A 28 x 52 mm camera module has to stay dry behind a 56 mm flat window at up to 10 m in sea water, inside a housing that tilts by 3° each way in a fixed 58 mm bore. Design the middle piece of that housing; depths count from its front face, on which the window sits with four M3 screws on a 47 mm circle. The fixed bore runs from 1 to 23 mm. Two 3 mm tilt pins enter from opposite sides at 17 mm, each through a rubber ring of 6 mm bore and 2.5 mm cord that must be squeezed to hold the setting. A rear can slides on from behind: 56 mm bore from 25 to 33 mm, with two M3 cross screws at 29.5 mm, then 53 mm from 37 mm on; an M4 grub screw locks the module at 48 mm. 500 a year.

Two seals, a bore and three outside diameters all share one axis, so the body is turned from acetal rod. It does not corrode and takes threads, and 500 a year does not call for a mould.

The bore is 28.1 mm for the module. Outside, 55.9 mm leaves about 1 mm all round in the 58 mm bore; at 3° the front edge of that bore needs 0.8 mm.

An O-ring groove in the front face seals the window inside its screw circle. The rear steps down to 52.9 mm with a second groove, so the can's O-ring slides past the cross-screw holes without touching their edges. Screw and pin holes on the wet side are blind and open no path inward.

Each pin has a 12 mm seat, 1.2 mm deep, which leaves the 2.5 mm rubber ring 2.2 mm fore and aft of the pin, and 1.9 mm above and below it, where the round bore closes in. That squeeze gives the friction. A 42 mm tail behind the seal, inside the dry can, carries the grub screw.

The model, in CadQuery:

```python
"""Camera body. z points forward, out through the window, and the front face lies at z = -2: a depth d in the brief is z = -2 - d."""

import cadquery as cq

SIDES = (1, -1)
CAPSULE_D, CAPSULE_FACE, CAPSULE_LONG, CAPSULE_TAIL = 56, -2, 44, 8
WINDOW_PCD = 47
PIVOT_W = -19
MODULE_D = 28


def turned(*profile):
    """A body of revolution about z, from (radius, z) corners."""
    return cq.Workplane("XZ").polyline(profile).close().revolve(360, (0, 0), (0, 1))


def side(s, x, y, z):
    """A place on the +x (s = 1) or -x side: z points outward, and x lies along +y."""
    return cq.Workplane(cq.Plane(origin=(s * x, y, z), xDir=(0, 1, 0), normal=(s, 0, 0)))


def ring(bore, d, long, z):
    return cq.Workplane("XY", origin=(0, 0, z)).circle(d / 2).circle(bore / 2).extrude(long)


CAN_GROOVE, SEAL_LAND, LAND_W = (-44, 2.7, 1.5), 53, -35  # the groove: from, width, depth; the land is smaller than the bore with the screw holes
FRICTION_SEAT, FRICTION_X, PIVOT_DEEP = 12, 26.8, 8  # a 6 x 2.5 ring on each pivot holds the tilt with about 0.4 N m
WINDOW_GROOVE = (16.7, 2.7, 1.5)  # inner radius, width, depth
CAN_SCREW_W, MODULE_SCREW_W = -31.5, -50
CAPSULE_END = CAPSULE_FACE - CAPSULE_LONG
TAIL_D = 42

r, land, end = CAPSULE_D / 2 - 0.05, SEAL_LAND / 2 - 0.05, CAPSULE_END - CAPSULE_TAIL
body = turned((MODULE_D / 2 + 0.05, CAPSULE_FACE), (r, CAPSULE_FACE), (r, LAND_W), (land, LAND_W), (land, CAPSULE_END + 0.5), (land - 0.5, CAPSULE_END), (TAIL_D / 2, CAPSULE_END),
              (TAIL_D / 2, end), (MODULE_D / 2 + 0.05, end))
z, wide, deep = CAN_GROOVE
body = body.cut(ring(SEAL_LAND - 2 * deep, CAPSULE_D, wide, z))
inner, wide, deep = WINDOW_GROOVE
body = body.cut(ring(2 * inner, 2 * (inner + wide), deep, CAPSULE_FACE - deep))
body = (
    body.copyWorkplane(cq.Workplane("XY", origin=(0, 0, CAPSULE_FACE)))
    .polarArray(WINDOW_PCD / 2, 45, 360, 4)
    .hole(3, 8)
)
for s in SIDES:  # pivots, and the can's screws
    body = (
        body.copyWorkplane(side(s, CAPSULE_D / 2, 0, PIVOT_W))
        .pushPoints([(0, 0)])
        .cboreHole(3.1, FRICTION_SEAT, CAPSULE_D / 2 - FRICTION_X, PIVOT_DEEP)
        .copyWorkplane(side(s, CAPSULE_D / 2, 0, CAN_SCREW_W))
        .pushPoints([(0, 0)])
        .hole(3, 8)
    )
body = body.copyWorkplane(side(1, TAIL_D / 2, 0, MODULE_SCREW_W)).pushPoints([(0, 0)]).hole(4, 9)

result = body
```
